A ball-screw cylinder needs a body in which the nut's carriage runs straight without turning. Datum: the cylinder's axis and lower end.

- The carriage is 91 mm long with its nut and 81.9 mm across its guide strips. It travels 800 mm between bumpers 42 and 23 mm long. The lower bumper starts at z = 3; the upper cap reaches 6 mm in.
- Two keys, 8.06 mm wide, reach 44.5 mm from the axis on opposite sides, each 8.5 mm off the centre line. They carry up to 44 N m.
- Air must pass the carriage.
- End caps have 82.96 mm spigots, 5 and 6 mm long, and four M8 screws on a 72 mm square. A crash can pull the upper cap with 52 kN.
- Limit switches 4.9 mm wide and 6.2 mm deep are set anywhere along one side, 24 mm either side of its middle.
- A grease nipple parks at z = 142.5, a quarter turn from the keys.
- 72 a year; one forming die is allowed.

The travel adds up to 3 + 42 + 91 + 800 + 23 + 6 = 965 mm. A bore, keyways and switch grooves over that length suit an extrusion, and 72 a year repay its die. The section is 95 mm square in 6063.

The bore is honed to 82 mm for the guide strips. The keyways stay as extruded, 8.5 mm wide and out to 45 mm, which leaves 0.44 mm of play for the die's tolerances and 2.5 mm of wall. There are two on each side: one takes a key, the other lets air by. T-grooves on one face hold the switches; the other three faces have them too.

Each end gets a seat of 83 mm, 6.5 mm deep, turned true to the bore so that the caps line up with the carriage. The M8 threads are 26 mm deep because a crash puts 13 kN on each, and this alloy is soft. An M8 × 1 port opens over the parked nipple.

CAD program (CadQuery, mm):

```python
"""Housing."""

import cadquery as cq

STROKE_IN = 396
GREASE_STROKE = -350  # the carriage parks here for greasing, measured from STROKE_IN above the lower bumper
EDGE = 0.5  # lead-in chamfer
METRIC = {3: (0.5, 2.5, 3.4, 6.5, 5.5, 2.5), 4: (0.7, 3.3, 4.5, 8, 7, 3), 5: (0.8, 4.2, 5.5, 10, 8.5, 4), 6: (1, 5, 6.6, 11, 10, 5), 8: (1.25, 6.8, 9, 14, 13, 6), 10: (1.5, 8.5, 11, 17, 16, 8), 12: (1.75, 10.2, 13.5, 20, 18, 10)}
PITCH, CORE = ({d: row[k] for d, row in METRIC.items()} for k in range(2))
RUNOUT = 3  # pitches of drilled hole below a blind thread
YOKE_H = 70
CASE_H = 54
COVER_T = 11
TIE_SQUARE = 72
TIES = [(x * TIE_SQUARE / 2, y * TIE_SQUARE / 2) for x in (-1, 1) for y in (-1, 1)]
TUBE_W, TUBE_R, TUBE_L, TUBE_BORE, TUBE_TAP = 95, 8, 965, 82, 26
GROOVE_AT, GROOVE_MOUTH, GROOVE_LIP, GROOVE_W, GROOVE_DEEP = 24, 5, 1.5, 6.6, 6.4  # T-slots for the switches
KEYWAY_W, KEYWAY_TO, KEYWAY_YS = 8.5, 45, (-8.5, 8.5)  # as extruded: on each side one takes a key and one lets the air by
PORT_D = 8
TUBE_SEAT, TUBE_SEAT_L = 83, 6.5  # turned in each end, true to the bore
BLOCK_H = 37
BLOCK_STEP = 5
NUT_FLANGE_T = 12
GUIDE_L = 79
SLIDER_Z = GUIDE_L / 2
LOW_BUMPER = (58, 36, 42)
BUMPER_SUNK = 2
Z_CASE = YOKE_H + COVER_T
Z_BLOCK = Z_CASE + CASE_H
Z_TUBE = Z_BLOCK + BLOCK_H
Z_BUMPER = Z_TUBE + BLOCK_STEP - BUMPER_SUNK
Z_NUT = Z_BUMPER + LOW_BUMPER[2] + STROKE_IN + NUT_FLANGE_T
GREASE_Z = Z_NUT + SLIDER_Z + GREASE_STROKE - Z_TUBE  # here the port stands over the carriage's nipple


def tapped(work, d, depth, drilled=None):
    """A thread of that depth, in a hole that is drilled deeper."""
    return work.cboreHole(CORE[d], d, depth, drilled or depth + RUNOUT * PITCH[d])


SMALL_TAP = 13


def housing_profile(bore=TUBE_BORE):  # a cylinder profile; its bore is honed after extrusion
    profile = (
        cq.Workplane("XY")
        .rect(TUBE_W, TUBE_W)
        .extrude(TUBE_L)
        .edges("|Z")
        .fillet(TUBE_R)
        .faces(">Z")
        .workplane(origin=(0, 0, TUBE_L))
        .hole(bore)
    )
    keyways = (
        cq.Workplane("XY")
        .pushPoints([(0, y) for y in KEYWAY_YS])
        .rect(2 * KEYWAY_TO, KEYWAY_W)
        .extrude(TUBE_L)
    )
    profile = profile.cut(keyways)

    groove_x = TUBE_W / 2 - (GROOVE_LIP + GROOVE_DEEP) / 2
    grooves = (
        cq.Workplane("XY")
        .pushPoints([(TUBE_W / 2, -GROOVE_AT), (TUBE_W / 2, GROOVE_AT)])
        .rect(2 * GROOVE_DEEP, GROOVE_MOUTH)
        .extrude(TUBE_L)
        .pushPoints([(groove_x, -GROOVE_AT), (groove_x, GROOVE_AT)])
        .rect(GROOVE_DEEP - GROOVE_LIP, GROOVE_W)
        .extrude(TUBE_L)
    )
    for angle in (0, 90, 180, 270):
        profile = profile.cut(grooves.rotate((0, 0, 0), (0, 0, 1), angle))
    return profile


housing = housing_profile()
for end, z in (("<Z", 0), (">Z", TUBE_L)):
    housing = (
        housing.faces(end)
        .workplane(origin=(0, 0, z))
        .cskHole(TUBE_SEAT, TUBE_SEAT + 2 * EDGE, 90, TUBE_SEAT_L)
    )
    housing = tapped(housing.pushPoints(TIES), 8, TUBE_TAP)

grease_port = cq.Workplane("XZ", origin=(0, TUBE_W / 2, GREASE_Z)).circle(PORT_D / 2).extrude(SMALL_TAP)
housing = housing.cut(grease_port)

result = housing
```
